- Job: covers the end of a cable chain behind a moving saddle and carries a socket panel on top.
- 200 a year; tooling may be spread over 1,000.
- Datum: middle of the saddle's back edge, on its top face; u along the travel, v backward, w up.
- Saddle: u ±80.
- Tray with M4 nuts: in front at v 0, w −9, and at the back at v 92.4, w −34, both at u −102 and 93. Its floor is at w −23.
- Chain: comes in from −u, v 5 to 87, up to w 12.
- Panel: 64 × 72 mm, centred at u 60, v 41, with four 2.9 mm tapping screws at ±27.5 and ±31.5. Cables, 8 mm thick, must turn up into it from the tray's floor.
- Mains-fed cables inside, so it must not feed a flame.
- Travels at 1 m/s.

Cables that run in level have to turn upward under the panel, and stiff 8 mm cables need room for that. So the back wall swells outward by up to 24 mm. This rounded bulge, with a stepped roof, would be slow to fold and weld in sheet. Over 1,000 pieces a mould is justified.

ABS V0 is light on a moving saddle and does not feed a flame. The walls are 2.5 mm with 1° of draft. The roof's inside lies 3.5 mm above the chain.

The chain's mouth and the notch over the saddle are open edges where core and cavity meet. They lean 3°, so the mould shuts without rubbing and needs no slides there.

Four bosses under the roof take the panel's tapping screws. The four M4 side holes are drilled afterwards, which keeps side cores out of the mould.

The model, in FreeCAD:

```python
"""Hood. Covers the Y chain's end; the bulge at its back gives the lines room to turn up to the panel.
Drawn in the robot's frame: x, y and z run as the brief's u, v and w, and its datum lies at (-100, 90, 283)."""

import math
import FreeCAD as App
import Part
from FreeCAD import Vector

UP = Vector(0, 0, 1)
RIGHT = Vector(1, 0, 0)
BACK = Vector(0, 1, 0)
FRONT = Vector(0, -1, 0)


def pair(half, middle=0):
    return middle - half, middle + half


CLEARANCE = {3: 3.4, 4: 4.5, 5: 5.5, 6: 6.6, 8: 9.0}
TAPPING_PILOT = 2.2
X_HEIGHT, Y_HEIGHT = 100, 90
Y_CARRIAGE_AT, Y_CARRIAGE_L = -100, 160
RIDGE_PROUD = 3
ARM_BRACKET_H = 72
SADDLE_T = 15
ARM_Z = X_HEIGHT + RIDGE_PROUD + ARM_BRACKET_H
SADDLE_Z = ARM_Z + Y_HEIGHT + RIDGE_PROUD
SADDLE_TOP = SADDLE_Z + SADDLE_T
SHELL, DRAFT = 2.5, 1  # wall and draft of the mouldings
SEAM = 1.5  # between a moulding and what it is not screwed to
SHUT_OFF = 3  # lean of the rim or the edges of each opening in a moulding, where core and cavity shut on each other
INSIDE_R, OUTSIDE_R = SHELL / 2, 1.5 * SHELL  # where two walls of a moulding meet
LEAN, SHUT_LEAN = (math.tan(math.radians(angle)) for angle in (DRAFT, SHUT_OFF))


class HOOD:
    x, y, z = (-222, 11), (87, 185), (244, 301)
    r = 7
    screws = (-202, -7)
    front_z, back_z = 274, 249
    bulge = ((-190, 193), (-104, 210), (-60, 204), (-24, 192))
    bulge_z = (295, 290)
    step, step_r = 2, 2


class PANEL:
    at = (-40, 131)
    w, length = 64, 72
    screws = (pair(27.5), pair(31.5))


def outline(corners, z=0, by=0):
    """A wire through corners (u, v) or (u, v, radius), drawn inward by this much."""
    points = [Vector(c[0], c[1], z) for c in corners]
    turns = []
    for i, corner in enumerate(corners):
        a = (points[i - 1] - points[i]).normalize()
        b = (points[(i + 1) % len(points)] - points[i]).normalize()
        angle = a.getAngle(b)
        p = points[i] + (a + b) * (by / math.sin(angle))
        radius = corner[2] - by if len(corner) > 2 and corner[2] else 0
        reach = radius / math.tan(angle / 2)
        middle = p + (a + b).normalize() * (radius / math.sin(angle / 2) - radius)
        turns.append((p + a * reach, middle, p + b * reach, radius))
    edges = []
    for i, (start, middle, end, radius) in enumerate(turns):
        edges.append(Part.makeLine(turns[i - 1][2], start))
        if radius:
            edges.append(Part.Arc(start, middle, end).toShape())
    return Part.Wire(edges)


def oblong(us, vs, radius=0):
    return [(us[0], vs[0], radius), (us[1], vs[0], radius), (us[1], vs[1], radius), (us[0], vs[1], radius)]


def inset(span, by):
    return span[0] + by, span[1] - by


def tapered(corners, span, radius=0, draft=DRAFT):
    """An upright prism that narrows by a mould's draft, with its top edges rounded."""
    low, top = span
    narrowing = (top - low) * math.tan(math.radians(draft))
    body = Part.makeLoft([outline(corners, low), outline(corners, top, narrowing)], True, True)
    if radius:
        body = body.makeFillet(radius, [e for e in body.Edges if e.CenterOfMass.z > top - 0.01])
    return body


def leaning(way):
    """The way that a wall looks once it has its draft."""
    return (way + UP * LEAN).normalize()


def wall_holes(points, way):
    """Screw holes from points on a moulding's inside."""
    return [Part.makeCylinder(CLEARANCE[4] / 2, SHELL + 2, p - way, way) for p in points]


def hood_walls(z):
    """The y of the hood's inside, at its front and at its back."""
    return inset(HOOD.y, SHELL + (z - HOOD.z[0]) * LEAN)


HOOD_FRONT_SCREWS = [Vector(x, hood_walls(HOOD.front_z)[0], HOOD.front_z) for x in HOOD.screws]
HOOD_BACK_SCREWS = [Vector(x, hood_walls(HOOD.back_z)[1], HOOD.back_z) for x in HOOD.screws]


def hood_bulge(by=0):
    """Its roof steps down at the ridge."""
    h, (left, ridge, flank, right) = HOOD, HOOD.bulge
    high, lower = (z - by for z in h.bulge_z)
    brow, foot = pair(h.step / 2, ridge[0] - 0.7 * by)
    root = right[1] - 18
    body = tapered([(left[0] + by, root), (left[0] + by, left[1] - 0.8 * by, 5 - by), (ridge[0], ridge[1] - by, 50),
                    (flank[0], flank[1] - by, 100), (right[0] - 0.6 * by, right[1] - 0.9 * by, 5 - by),
                    (right[0] + 15 - 1.3 * by, root)], h.z)
    roof = Part.Face(outline([(h.x[0], h.z[0]), (h.x[0], high), (brow, high, h.step_r + SHELL - by),
                              (foot, lower, h.step_r + by), (h.x[1], lower), (h.x[1], h.z[0])]))
    roof.rotate(Vector(0, 0, 0), RIGHT, 90)
    roof.translate(BACK * root)
    body = body.common(roof.extrude(BACK * (ridge[1] - root))).removeSplitter()
    top_face = max(body.Faces, key=lambda f: f.CenterOfMass.z)
    left_edge = min(top_face.Edges, key=lambda e: e.CenterOfMass.x)
    return body.makeFillet(OUTSIDE_R - by, [left_edge])


def hood_hull(by=0):
    h, (low, top) = HOOD, HOOD.z
    body = tapered(oblong(inset(h.x, by), inset(h.y, by), h.r - by), (low, top - by), 4 - by)
    body = body.fuse(hood_bulge(by)).removeSplitter()

    def on_back_wall(p):
        return abs(p.y - (h.y[1] - by - (p.z - low) * LEAN)) < 0.01

    # the sharp inside corners, where the bulge leaves the back wall
    hollows = [e for e in body.Edges
               if all(on_back_wall(v.Point) for v in e.Vertexes)
               and h.bulge[0][0] - 1 < e.CenterOfMass.x < h.bulge[-1][0] + 15
               and low + 1 < e.CenterOfMass.z < h.bulge_z[0] - by + 1]
    return body.makeFillet(INSIDE_R + by / 2, hollows)


def hood_openings():
    """The chain's mouth, and the notch over the saddle."""
    h, (low, top), notch = HOOD, HOOD.z, SADDLE_TOP + SEAM
    return [tapered(oblong(pair(2 * h.r, h.x[0]), inset(h.y, SHELL + 0.5)), (low, top - 4.5), INSIDE_R, SHUT_OFF),
            tapered(oblong(pair(Y_CARRIAGE_L / 2 + 1 + (notch - low) * SHUT_LEAN, Y_CARRIAGE_AT), pair(10, h.y[0])),
                    (low, notch), INSIDE_R, SHUT_OFF)]


def hood_moulding():
    top = HOOD.z[1]
    body = hood_hull().cut(hood_hull(SHELL))
    for opening in hood_openings():
        body = body.cut(opening)
    window = oblong(pair(PANEL.w / 2 - 2, PANEL.at[0]), pair(PANEL.length / 2 - 8, PANEL.at[1]), 4)
    body = body.cut(Part.Face(outline(window, top - SHELL)).extrude(UP * SHELL))
    spots = [Vector(PANEL.at[0] + x, PANEL.at[1] + y, top - 10) for x in PANEL.screws[0] for y in PANEL.screws[1]]
    # screw bosses
    body = body.fuse([Part.makeCone(2.8, 3, 10, p) for p in spots]).removeSplitter()
    return body.cut([Part.makeCone(TAPPING_PILOT / 2, TAPPING_PILOT / 2 + 0.1, 10, p) for p in spots])


part = hood_moulding()
part = part.cut(wall_holes(HOOD_FRONT_SCREWS, leaning(FRONT)) + wall_holes(HOOD_BACK_SCREWS, leaning(BACK)))

result = part.removeSplitter()
Part.show(result)
```
